Two leads climb a cast wall beside a robot's base motor. This part stands between them and the motor, so that a slack lead can't come to rest on the housing.
- Datum: the middle of four M5 threads in an upright post, 12 mm apart across and 13 apart in height. The part lies on the post's face toward the motor.
- Power lead, 14 thick: axis 35 to the right, running from 14 to 112 above the datum.
- Encoder lead, 6.5 thick: axis 17 to the right, from 14 to 82 above.
- The leads lie behind the post's face, the nearer one by 8.5.
- A clip on the wall grips both leads from 38 to 54 above the datum. Its body ends 3.5 behind the post's face, but its screw's head stands 2.5 in front of that face, from 48 to 58 to the right.
- The motor's side is at least 20 in front of that face.
- Load: a lead leaning on it, or a fitter's hand.
- 300 a year, indoors.

Nothing here needs a bend, because the post already gives an upright face. A flat plate of 5 mm S235, laser-cut and tumbled so that no edge cuts a lead, is stiff enough to stand free above its four screws. With button heads it still leaves a gap to the motor.

It is 60 wide and 134 high. The top lies 114 above the datum, just past the point where the power lead turns away. The right edge lies 45 from the datum, 10 beyond that lead's axis. An edge on the axis would leave half the lead's width uncovered. That isn't enough to hold it back: the edge would meet the round lead only at its foremost line, and a slack one could slip past it to the right. At 45 the plate reaches 3 past the lead and stays 3 clear of the clip screw's head.

To the left there is nothing to guard higher up, so that side ends 40 mm lower and a slant joins the two. All corners have a 3 mm radius.

CAD program (FreeCAD, mm):

```python
"""Cable plate, seen from the motor: x to the right, y up, z = 0 on the post's face. The datum, the middle of the four threads, lies at (11, 20)."""

import FreeCAD as App
import Part
from FreeCAD import Vector

M5_CLEAR = 5.5


def grid(width, height, about):
    return [(about[0] + i * width / 2, about[1] + j * height / 2) for i, j in ((1, 1), (-1, 1), (-1, -1), (1, -1))]


CABLE_PLATE_HOLES = grid(12, 13, (11, 20))
CABLE_PLATE_THICK = 5
CORNER_RADIUS = 3

corners = [(-4, 0), (56, 0), (56, 134), (28, 134), (-4, 94)]
face = Part.Face(Part.makePolygon([Vector(x, y, 0) for x, y in corners + corners[:1]]))
plate = face.extrude(Vector(0, 0, CABLE_PLATE_THICK))

upright = [e for e in plate.Edges if abs(e.CenterOfMass.z - CABLE_PLATE_THICK / 2) < 1e-6]
plate = plate.makeFillet(CORNER_RADIUS, upright)

holes = [Part.makeCylinder(M5_CLEAR / 2, CABLE_PLATE_THICK + 2, Vector(x, y, -1)) for x, y in CABLE_PLATE_HOLES]

result = plate.cut(holes)
Part.show(result)
```
